Needed: 400,000 pinions a year for the rotor drives of a toy quadcopter. Distances are measured down from the motor's front face.

- It sits on a plain 1 mm steel motor shaft that ends at 5.2 mm.
- It drives an acetal wheel of 66 teeth, module 0.3, pressure angle 20°, profile shift −0.3, at 11.55 mm centres. The ratio is 6 : 1.
- The wheel's teeth are 2 mm wide. The wheel floats, so they lie anywhere between 3.5 and 6.1 mm.
- On assembly the motor goes in pinion first, through a 4.8 mm hole in a floor 1 mm thick.
- Torque is up to 1.3 mN·m, speed up to 30,600 rpm.
- It runs dry and open to household dust.

The ratio fixes 11 teeth. So few would be undercut at 20°, so the profile is shifted out by 0.3 modules. That removes most of the undercut, matches the wheel's −0.3 and keeps the centres at 11.55 mm. The tips then measure 4.08 mm and pass the 4.8 mm hole.

It is moulded in PA6, which runs dry against acetal better than acetal on itself.

The pinion is 4.7 mm long, from 1.7 to 6.4 mm below the motor. That covers the wheel over its whole float and puts 3.5 mm of bore on the shaft. It also leaves 0.7 mm to the floor above.

The bore is 1.1 mm, with four ribs that stand at 0.9 mm. They crush on the plain shaft, so the fit does not depend on a fine bore tolerance. A lead-in at the upper end starts the shaft. Whether the ribs hold 1.3 mN·m is to be tested.

The part in build123d (millimetres):

```python
"""Pinion, with its axis on z. z points up toward the motor, whose front face lies at z = 25.7."""

import math
from build123d import *

SEAT_PLAY, RIB_PRESS, CRUSH_RIB = 0.1, 0.1, 0.3
LEAD_IN = 0.4
MODULE = 0.3
PINION_TEETH = 11
PRESSURE_ANGLE = 20
SHIFT = 0.3  # the pinion's profile is shifted out, the gear's in
DEDENDUM = 1.45
PINION_Z, PINION_FACE = 19.3, 4.7
MOTOR_SHAFT_D = 1
UP = (Align.CENTER, Align.CENTER, Align.MIN)


def polar(r, radians):
    return r * math.cos(radians), r * math.sin(radians)


def ribbed_seat(d, mouth, end, ribs=range(0, 360, 60)):
    """The room for a round part along z: a bore with crush ribs at the given angles, and a lead-in at its mouth."""
    way = math.copysign(1, end - mouth)
    with BuildPart() as seat:
        with BuildSketch(Plane.XY.offset(mouth)):
            Circle((d + SEAT_PLAY) / 2)
            with Locations(*[Rot(0, 0, angle) for angle in ribs]):
                Rectangle(d, CRUSH_RIB, align=(Align.MIN, Align.CENTER), mode=Mode.SUBTRACT)
            Circle((d - RIB_PRESS) / 2)
        extrude(amount=end - mouth)
        with Locations(Plane((0, 0, mouth), x_dir=(1, 0, 0), z_dir=(0, 0, way))):
            Cone(d / 2 + LEAD_IN / 2, d / 2 - RIB_PRESS, LEAD_IN, align=UP)
    return seat.part


def toothed_outline(teeth, shift, phase, backlash=0.0):
    """Involute teeth, radial under the base circle; one stands at phase, in pitches from +x."""
    pressure, pitch_r = math.radians(PRESSURE_ANGLE), MODULE * teeth / 2
    base_r, tip_r, root_r = pitch_r * math.cos(pressure), pitch_r + MODULE * (1 + shift), pitch_r - MODULE * (DEDENDUM - shift)
    involute = lambda a: math.tan(a) - a
    thickness = MODULE * (math.pi / 2 + 2 * shift * math.tan(pressure)) - backlash
    half = lambda r: thickness / (2 * pitch_r) + involute(pressure) - involute(math.acos(min(base_r / r, 1)))
    foot_r = max(base_r, root_r)
    with BuildSketch() as wheel:
        with BuildLine():
            for k in range(teeth):
                middle, step = (k + phase) * math.tau / teeth, math.tau / teeth
                rising, falling = ([polar(r, middle + way * half(r)) for r in (foot_r, (foot_r + tip_r) / 2, tip_r)] for way in (-1, 1))
                ThreePointArc(*rising)
                Line(rising[-1], falling[-1])
                ThreePointArc(*falling[::-1])
                gap = middle + half(foot_r), middle + step - half(foot_r)
                root = [polar(root_r, angle) for angle in gap] if root_r < foot_r else []
                Polyline(falling[0], *root, polar(foot_r, gap[1]))
        make_face()
    return wheel.sketch


def pinion_seat():
    return ribbed_seat(MOTOR_SHAFT_D, PINION_Z + PINION_FACE, PINION_Z, range(0, 360, 90))


with BuildPart() as pinion:
    with BuildSketch(Plane.XY.offset(PINION_Z)):
        add(toothed_outline(PINION_TEETH, SHIFT, 0))
    extrude(amount=PINION_FACE)
    add(pinion_seat(), mode=Mode.SUBTRACT)

result = pinion.part
```
